- Covers the plug room in the side of a welding robot's cast turret. It comes off whenever a cable harness is changed, and must not disturb the cable clamp behind it.
- Coordinates in mm: forward from the upright axis, then height above the mounting face.
- The milled rim has corners at (−153, 190), (200, 190), (200, 274), (39, 341) and (−153, 294). Its wall is about 10 thick, and the cover may not overhang it.
- M6 threads at (−141, 285), (−141, 202), (29, 202), (188, 202), (188, 266), (41, 329) and (−30, 313).
- The cable clamp's top is flush with the rim, with M5 threads at (131, 274.5) and (89, 294).
- A cast lifting lug, 34 wide, stands out through the cover's upper edge. It is centred at 7 and begins at height 304. Beside and below it the rim is 8 wide; the 1 mm next to the lug is left unmilled and stands 3 proud.
- Spatter and fume; no load but a knock. One per robot, 800 a year.

Because the rim and the clamp's top lie in one plane, the cover can be a single flat sheet without a fold. I cut it by laser from 2 mm DC01, break its edge and powder coat it. The outline follows the rim but is drawn in by 2 mm all round, with 3 to 10 mm corner radii. Drawn to the rim itself, the cover could overhang by a millimetre or more: the holes let the sheet shift by 0.25 mm, and the rim's cast outside can lie a millimetre or more out of place. The 2 mm take up that shift and 1.75 mm of the casting's error, and the sheet still covers about 8 mm of the wall.

Seven 6.6 mm holes take the M6 screws. Two 5.5 mm holes take M5 screws into the clamp's cap, which steadies the sheet there. The clamp has its own screws underneath, so taking the cover off leaves the harness held.

The lug gets a notch open at the top, 39 mm wide and down to height 301.5. That leaves 2.5 mm round a cast surface that is never quite in place, though only 1.5 mm to the unmilled edge round its root and 0.9 mm at that edge's two lower corners, where the notch is rounded, and lets the cover come straight off with the eye bolt still fitted. The sheet still laps 5.5 mm onto the rim round the lug, so the notch does not open the plug room.

CAD program (FreeCAD, mm):

```python
"""Side cover."""

import math
import FreeCAD as App
import Part
from FreeCAD import Vector


def rect(x0, x1, z0, z1, r):
    return [(x0, z0, r), (x1, z0, r), (x1, z1, r), (x0, z1, r)]


CLEARANCE = {5: 5.5, 6: 6.6}  # screw size: hole diameter
SHEET = 2
SIDE_BOX, SIDE_Y = [(-153, 190, 5), (200, 190, 5), (200, 274, 8), (39, 341, 12), (-153, 294, 8)], -203
COVER_INSET = 2  # from the rim's outside, for the holes' play and the casting's error
SIDE_BOLTS = [(-141, 285), (-141, 202), (29, 202), (188, 202), (188, 266), (41, 329), (-30, 313)]
TURRET_MOUTH = Vector(120, -176, 306)
TURRET_ANGLE = math.radians(25)  # the mouth looks up, leaning toward +x
EYE = Vector(7, -200, 338)
EYE_LUG_W = 34  # the near eye stands on a lug that reaches through a notch in the side cover
CLAMP_SPAN = (-8, 24)
CAP_BOLTS = [-23, 23]  # through the covers, along the turret clamp


def corner_frame(corners, k):
    """The corner's point, the directions to its neighbours and half the angle between them."""
    points = [Vector(x, SIDE_Y, z) for x, z, _ in corners]
    p = points[k]
    a = (points[k - 1] - p).normalize()
    b = (points[(k + 1) % len(points)] - p).normalize()
    return p, a, b, a.getAngle(b) / 2


def outline(corners):
    """A face on the side's plane through corners (x, z, radius)."""
    arcs = []
    for k, (_, _, r) in enumerate(corners):
        p, a, b, half = corner_frame(corners, k)
        middle = (a + b).normalize()
        arcs.append((p + a * (r / math.tan(half)),
                     p + middle * (r / math.sin(half) - r),
                     p + b * (r / math.tan(half))))
    edges = []
    for before, arc in zip(arcs[-1:] + arcs, arcs):
        edges.append(Part.LineSegment(before[-1], arc[0]).toShape())
        edges.append(Part.Arc(*arc).toShape())
    return Part.Face(Part.Wire(edges))


def prism(corners, height):
    """The outline drawn outward from the side's plane."""
    return outline(corners).extrude(Vector(0, -height, 0))


def drawn_in(corners, margin):
    """A convex outline with its edges moved inward by the margin; its arcs keep their centres."""
    inner = []
    for k, (_, _, r) in enumerate(corners):
        p, a, b, half = corner_frame(corners, k)
        q = p + (a + b).normalize() * (margin / math.sin(half))
        inner.append((q.x, q.z, r - margin))
    return inner


def eye_lug(margin, r):
    """The lug as seen on the side cover, open at the top."""
    return rect(EYE.x - EYE_LUG_W / 2 - margin, EYE.x + EYE_LUG_W / 2 + margin,
                EYE.z - EYE_LUG_W - margin, EYE.z + 20, r)


def cap_bolts():
    """The cap bolts' points (x, z) on the side cover."""
    s, c = math.sin(TURRET_ANGLE), math.cos(TURRET_ANGLE)
    x = TURRET_MOUTH.x - CLAMP_SPAN[1] * s
    z = TURRET_MOUTH.z - CLAMP_SPAN[1] * c
    return [(x + d * c, z - d * s) for d in CAP_BOLTS]


def holes(size, points):
    return [Part.makeCylinder(CLEARANCE[size] / 2, SHEET, Vector(x, SIDE_Y, z), Vector(0, -1, 0))
            for x, z in points]


cover = prism(drawn_in(SIDE_BOX, COVER_INSET), SHEET)
cover = cover.cut(holes(6, SIDE_BOLTS) + holes(5, cap_bolts()))
cover = cover.cut(prism(eye_lug(2.5, 3), 12))

result = cover
Part.show(result)
```
